This plate is the main deck of a small camera quadcopter, 200 a year: it clamps four 3 mm arms from above and carries the electronics. From the centre of the flight boards (x sideways, y rearwards, mm), M2 screws come up through the arms at (±14.5, ±22.5) into posts, and at (±6.2, -19.1) and (±6.3, 18.8), where nobody can hold a nut. The flight boards need M2 fixings at (±10, ±10), screwed from below; a 6 W video unit that needs air needs them on a 25.5 mm square centred at y = 43, screwed from above. Two more posts stand at (±9.7, 62.7). Motor leads rise past the sides to joints at x = ±14.2, between y = -9 and 9, and the camera housing begins ahead of y = -35. In a crash, 50 N acts up or down on an arm, 57 mm outside its outer screw.

The crash load sets the plate. The arm levers on the edge of a lug of 4.3 mm radius, and its inner screw lies 13.3 mm from that edge. The inner reaction is 50 x 52.7 / 13.3 = 198 N, so the edge takes 248 N. Across the screw hole that gives 248 x 4.3 / (6.4 x 2² / 6) = 250 MPa, about half the yield of 7075-T6, so 2 mm sheet will do.

A thread cut in 2 mm would have only five turns. Twelve 3.1 mm holes take 3.18 mm press nuts instead, with their flanges on the side away from the screw's head, so that tightening seats them.

The outline is milled. It narrows to 26 mm beside the boards, which lets the motor leads rise at x = ±14.2 and still leaves 1.6 mm of metal outside the nut holes. A slot of 12 x 26 mm opens the underside of the video unit to the air. A 12 mm square window lies under the flight boards.

The model, in build123d:

```python
"""Middle plate."""

from math import acos, atan2, cos, degrees, hypot, radians, sin
from build123d import *

FRONT_MOTOR, REAR_MOTOR = (55, -39), (51, 39)
FRONT_POST = (14.5, -22.5)
REAR_POST = (14.5, 22.5)
TAIL_POST = (9.7, 62.7)
STACK_PITCH = 20  # 20 x 20 flight stack standard
VIDEO_PITCH, VIDEO_Y = 25.5, 43  # 25.5 x 25.5 video unit standard
SIDES = (-1, 1)
STACK_HOLES = [(i * STACK_PITCH / 2, j * STACK_PITCH / 2) for j in SIDES for i in SIDES]
VIDEO_HOLES = [(i * VIDEO_PITCH / 2, VIDEO_Y + j * VIDEO_PITCH / 2) for j in SIDES for i in SIDES]
PLATE_T = 2
M2_CLEAR = 2.2
LUG_R = 4.3
TAIL_LUG_R = 3.2
ARM_BOLT_STEP = 9  # from the post to the arm's inner screw
WAIST = [(*FRONT_POST, LUG_R), (23, -8, -10), (23, 8, -10), (*REAR_POST, LUG_R)]
MIDDLE_OUTLINE = [(0, -34, -10), *WAIST, (*VIDEO_HOLES[1], 3.4), (25, 43, -14), (*VIDEO_HOLES[3], 3.2), (*TAIL_POST, TAIL_LUG_R), (0, 68, -7)]
CENTRE_WINDOW = [(3, -3, 3), (3, 3, 3)]
BAY_WINDOW = [(0, 36, 6), (0, 50, 6)]  # cools the video unit
PRESS_NUT_HOLE = 3.1
ROTORS = [("front right", -1, FRONT_MOTOR, FRONT_POST, 289, -1), ("rear right", -1, REAR_MOTOR, REAR_POST, 65, 1),
          ("rear left", 1, REAR_MOTOR, REAR_POST, 313, -1), ("front left", 1, FRONT_MOTOR, FRONT_POST, 285, 1)]


def pair(x, y):
    return [(side * x, y) for side in SIDES]


def flipped(circles):
    return [(-x, y, r) for x, y, r in reversed(circles)]


def both_sides(half):
    """The left half of an outline, completed across x = 0."""
    return [*half, *(c for c in flipped(half) if c[0])]


def belt(circles):
    """The face inside a belt of tangents and arcs that runs round the circles."""
    ahead = [*circles[1:], circles[0]]
    leave = [atan2(b[1] - a[1], b[0] - a[0]) - acos((a[2] - b[2]) / hypot(b[0] - a[0], b[1] - a[1])) for a, b in zip(circles, ahead)]
    on = lambda c, angle: Vector(c[0] + c[2] * cos(angle), c[1] + c[2] * sin(angle))
    edges = []
    for k, (here, there) in enumerate(zip(circles, ahead)):
        meet = leave[k - 1]
        wrap = (leave[k] - meet) % radians(360) - radians(360) * (here[2] < 0)
        edges.append(Edge.make_three_point_arc(on(here, meet), on(here, meet + wrap / 2), on(here, leave[k])))
        edges.append(Edge.make_line(on(here, leave[k]), on(there, leave[k])))
    return Face(Wire(edges))


def reach(motor, post):
    return hypot(motor[0] - post[0], motor[1] - post[1])


def arm_place(side, motor, post):
    return Location((side * motor[0], motor[1], 0), degrees(atan2(motor[1] - post[1], side * (motor[0] - post[0]))))


POST_HOLES = [*pair(*FRONT_POST), *pair(*REAR_POST)]
ARM_BOLTS = [tuple((arm_place(s, m, p) * Pos(-reach(m, p) - ARM_BOLT_STEP, 0)).position)[:2] for _, s, m, p, *_ in ROTORS]

with BuildPart() as plate:
    with BuildSketch():
        add(belt(both_sides(MIDDLE_OUTLINE)))
        for window in (both_sides(CENTRE_WINDOW), BAY_WINDOW):
            add(belt(window), mode=Mode.SUBTRACT)
    extrude(amount=PLATE_T)
    with Locations(*POST_HOLES, *pair(*TAIL_POST)):
        Hole(M2_CLEAR / 2)
    with Locations(*ARM_BOLTS, *STACK_HOLES, *VIDEO_HOLES):
        Hole(PRESS_NUT_HOLE / 2)

result = plate.part
```
